Needed, 100,000 a year: the last compound gear before a servo's output, running greased on a fixed 1 mm pin at up to 320 rpm. Measure from its underside. A 13-tooth, module 0.2 pinion with +0.4 shift, 5.7 mm away, drives it; it needs 44 teeth there over a 1.2 mm face. It in turn drives a 29-tooth, module 0.3 wheel with -0.4 shift, at the same 5.7 mm, lying from z = 1.6 to 4.2. That mesh carries 52 N at stall. A roof stands at z = 4.4, the room round the upper end is 3.7 mm across, and the gear below ends at z = -0.05. The shop's finest hob is module 0.3.

The 52 N mesh decides the material. Over a 2.6 mm face at module 0.3 it gives 52 / (2.6 × 0.3) = 67 MPa before any tooth-form factor, so acetal is out and hardened 420 stainless steel is in. The module 0.2 wheel cannot be hobbed here, so wheel and pinion are metal injection moulded together.

The centres leave nine teeth for the pinion. A +0.4 shift thickens them, reduces undercut and gives a 3.54 mm tip, which turns inside the 3.7 mm room. The root is 2.19 mm, leaving 0.58 mm of steel round the bore.

The whole gear is 4.25 mm high, so the pinion covers the output wheel's full face and stays 0.15 mm under the roof. The bore is drilled and reamed to 1.03 mm, with a lead-in below where the pin enters. The pinion's upper tooth tips are chamfered, so that the output gear slides into mesh from above.

CAD program (CadQuery, mm):

```python
"""Third gear."""

import math
import cadquery as cq

PLAY, END_FLOAT = 0.03, 0.05  # running clearance on the diameter, and under each gear
CHAMFER, LEAD_IN = 0.1, 0.3
WALL = 0.9
STAGES = [(0.2, 9, 46, 0.7), (0.2, 10, 47, 0.8), (0.2, 13, 44, 1.2), (0.3, 9, 29, 2.6)]
SHIFT = 0.4  # plus on pinions, minus on wheels
PRESSURE_ANGLE, BACKLASH = 20, 0.04  # the backlash comes off the wheels' teeth
WHEEL_GAP = 0.4  # between wheels that overlap; all end floats together use 0.25 of it
PIN_D = 1
SPINDLE_BORE = 1.7  # of the second gear and of the spindle bush
DECK_Z = 14.6
THRUST_PAD_H = 0.1
DECK_TOP_Z = DECK_Z + WALL
WHEEL_Z = [DECK_TOP_Z + THRUST_PAD_H + END_FLOAT + sum(face + WHEEL_GAP for *_, face in STAGES[:k]) for k in range(4)]
OUTPUT_TOP_Z = WHEEL_Z[3] + STAGES[3][3]
TOWER_ROOF_Z = OUTPUT_TOP_Z + 4 * END_FLOAT
PINION_TOP_Z = [WHEEL_Z[2] - END_FLOAT, WHEEL_Z[3] - END_FLOAT, TOWER_ROOF_Z - 3 * END_FLOAT]
GEAR_BORE = [PIN_D + PLAY, SPINDLE_BORE, PIN_D + PLAY]


def polar(radius, degrees):
    return radius * math.cos(math.radians(degrees)), radius * math.sin(math.radians(degrees))


def tip_diameter(module, teeth, shift):
    return module * (teeth + 2 + 2 * shift)


def gear_outline(z, module, teeth, shift):
    """Involute spur teeth, the first centred on +x."""
    angle = math.radians(PRESSURE_ANGLE)
    pitch_r, tip_r = module * teeth / 2, tip_diameter(module, teeth, shift) / 2
    base_r, root_r = pitch_r * math.cos(angle), tip_r - 2.25 * module
    thickness = module * (math.pi / 2 + 2 * shift * math.tan(angle)) - (BACKLASH if shift < 0 else 0)

    def half_tooth(radius):
        slope = math.acos(min(base_r / radius, 1))
        return math.degrees(thickness / (2 * pitch_r) + math.tan(angle) - angle - math.tan(slope) + slope)

    start_r = max(base_r, root_r)
    middle_r = (2 * start_r + tip_r) / 3
    pitch = 360 / teeth
    outline = cq.Workplane("XY", origin=(0, 0, z)).moveTo(*polar(root_r, -half_tooth(root_r)))
    for k in range(teeth):
        at = k * pitch
        if root_r < base_r:
            outline = outline.lineTo(*polar(base_r, at - half_tooth(base_r)))
        outline = (
            outline
            .threePointArc(polar(middle_r, at - half_tooth(middle_r)), polar(tip_r, at - half_tooth(tip_r)))
            .threePointArc(polar(tip_r, at), polar(tip_r, at + half_tooth(tip_r)))
            .threePointArc(polar(middle_r, at + half_tooth(middle_r)), polar(start_r, at + half_tooth(start_r)))
        )
        if root_r < base_r:
            outline = outline.lineTo(*polar(root_r, at + half_tooth(root_r)))
        outline = outline.threePointArc(
            polar(root_r, at + pitch / 2), polar(root_r, at + pitch - half_tooth(root_r))
        )
    return outline.close()


def lead_in(diameter, size=LEAD_IN):
    """The mouth of a bore that is entered from below."""
    return cq.Workplane(obj=cq.Solid.makeCone(diameter / 2 + size / 2, diameter / 2, size))


def break_tips(tip_r, z, size):
    """Chamfers the upper ends of a ring of teeth, so that they slide into mesh."""
    return (
        cq.Workplane("XZ")
        .polyline([(tip_r - size, z), (tip_r + CHAMFER, z - size - CHAMFER), (tip_r + CHAMFER, z)])
        .close()
        .revolve(360, (0, 0, 0), (0, 1, 0))
    )


k = 2

(wheel_module, _, wheel_teeth, face), (pinion_module, pinion_teeth, _, _) = STAGES[k], STAGES[k + 1]
top = PINION_TOP_Z[k] - WHEEL_Z[k]
wheel = gear_outline(0, wheel_module, wheel_teeth, -SHIFT).extrude(face)
pinion = gear_outline(face, pinion_module, pinion_teeth, SHIFT).extrude(top - face)
tips = break_tips(tip_diameter(pinion_module, pinion_teeth, SHIFT) / 2, top, 2 * CHAMFER)

# the shaft enters the second gear from above, and the others from below
gear = (
    wheel.union(pinion)
    .cut(tips)
    .cut(lead_in(GEAR_BORE[k]))
    .cut(cq.Workplane("XY").circle(GEAR_BORE[k] / 2).extrude(top))
)

result = gear
```
